A gear shaft in a robot's elbow runs in two 17 × 40 × 12 mm ball bearings, side by side in an aluminium housing. This part holds their outer rings in the bore.
- The rings stand 0.4 mm proud of the housing's floor, and must be clamped even if each is 0.12 mm too narrow.
- Thrust: 1.3 kN at rated torque and 4 kN at the peak, either way.
- The floor round the bore is flat out to 73 mm across.
- A gear turns on the same shaft. Its hub, 26 mm across, ends on the inner ring; its teeth, 70 mm across, pass 9 mm above the rings.
- Touch the outer rings only. Oil must reach the bearings.

A flat ring does this: 34 mm inside, 66 outside and 5 thick. It overlaps the 40 mm outer rings by 3 mm all round and clears the gear's hub by 4 mm, which also lets oil in.

Four M5 button-head screws sit on a 51 mm circle, just outside the bore. Ring and heads stand 7.75 mm high, so the gear passes 1.25 mm above them.

The ring bears on the bearings and not on the floor, so the screws twist its section. At 6 kN each, with a lever of 7 mm, the stress at the bore is 6 × 24,000 × 7 / (2π × 17 × 5² × ln(33/17)) = 570 MPa. Mild steel would yield and lose the clamping, so I take tempered 42CrMo4 and limit the tightening torque. The shape is flat with plain holes, so it is cut by laser and tumbled.

The part in CadQuery (millimetres):

```python
"""J4 retainer."""

import cadquery as cq

CLEAR = {3: 3.4, 4: 4.5, 5: 5.5, 6: 6.6, 8: 9, 10: 11, 12: 13.5}  # ISO 273

J4_RETAINER = (34, 66, 5)

size = J4_RETAINER

ring = (
    cq.Workplane("XY")
    .circle(size[1] / 2)
    .circle(size[0] / 2)
    .extrude(size[2])
    .cut(
        cq.Workplane("XY")
        .polarArray(51 / 2, 45, 360, 4)
        .circle(CLEAR[5] / 2)
        .extrude(size[2])
    )
)

result = ring
```
